- Closes the rear end of a clamp's air cylinder, and stops the piston when nothing is gripped.
- Datum: the cylinder's rear face, which bolts flat to a mount, so nothing may stand proud.
- Seat: 42 mm bore, ending in a shoulder 8 mm deep.
- Spiral retaining ring: from 1.9 to 3.6 mm deep, 38 mm inside. It must find its groove every time.
- O-ring: 42 x 1.5 mm, in a groove of the bore centred 5.8 mm deep, floor 44.3 mm.
- Piston: lands 9.5 mm deep; its face is hollow inside 13.84 mm diameter. Air enters from the side, 9.1 mm deep.
- Load: 7 bar over the seat, about 970 N outward.
- Must come out again for seal changes, with hand tools.
- 800 a year.

Air pushes the plug onto its ring, so it needs no thread of its own. It is turned from 6061-T6 in two setups and anodised.

The rim is 41.9 mm across and 4.2 mm thick, from 3.6 to 7.8 mm deep. The 0.2 mm left under the shoulder lets the fitter push it past its place, so the ring always drops into its groove. A bevel on the rim's inner edge leads it through the O-ring, which is then squeezed from 1.5 to 1.2 mm.

Outside the rim a 32 mm spigot passes through the ring and ends 0.4 mm below the mounting face.

Inside, a 20 mm boss rises to 9.5 mm and meets the piston outside its hollow. Being narrow, it leaves the air a way in from the side.

A blind M6 hole takes a screw for pulling the plug out. It is 7.6 mm deep and leaves 1.5 mm of metal, so it cannot leak as long as its bottom is flat, as drawn. The point of an ordinary 118 degree drill is itself 1.5 mm long on a 5 mm hole and would come through into the cylinder. So the hole must be finished with a flat-bottomed 5 mm drill or end mill, and no drill point may go deeper than 7.6 mm.

The part in CadQuery (millimetres):

```python
"""Plug."""

import cadquery as cq

LEAD_IN = 0.5
M6 = 6
M6_DRILL = 5
PLUG_SEAT_TOP = 8
PLUG_PLAY = 0.2  # end room of the plug under the seat's shoulder, so that the ring always finds its groove
RING_Z = 1.9
RING_T = 1.7
PLUG_D, PLUG_SPIGOT_D, PLUG_BOSS_D, PLUG_RECESS, PLUG_TOP = 41.9, 32, 20, 0.4, 9.5
PLUG_PULL_THREAD, PLUG_PULL_DEPTH = 6, 7.6  # M6 hole for drawing the plug out
PLUG_Z = RING_Z + RING_T


def plug_outline():
    """From the outer face to the boss on which the piston stops."""
    spigot, rim, boss, top = PLUG_SPIGOT_D / 2, PLUG_D / 2, PLUG_BOSS_D / 2, PLUG_SEAT_TOP - PLUG_PLAY
    return [(spigot - LEAD_IN, PLUG_RECESS), (spigot, PLUG_RECESS + LEAD_IN), (spigot, PLUG_Z), (rim, PLUG_Z), (rim, top - 2 * LEAD_IN),
            (rim - LEAD_IN, top), (boss, top), (boss, PLUG_TOP - LEAD_IN), (boss - LEAD_IN, PLUG_TOP)]


plug = (
    cq.Workplane("XZ")
    .polyline([(0, PLUG_RECESS), *plug_outline(), (0, PLUG_TOP)])
    .close()
    .revolve(360, (0, 0), (0, 1))
)
pull_hole = (
    cq.Workplane("XY", origin=(0, 0, PLUG_RECESS))
    .circle(M6 / 2)
    .extrude(PLUG_PULL_THREAD)
    .union(cq.Workplane("XY", origin=(0, 0, PLUG_RECESS)).circle(M6_DRILL / 2).extrude(PLUG_PULL_DEPTH))
)

result = plug.cut(pull_hole)
```
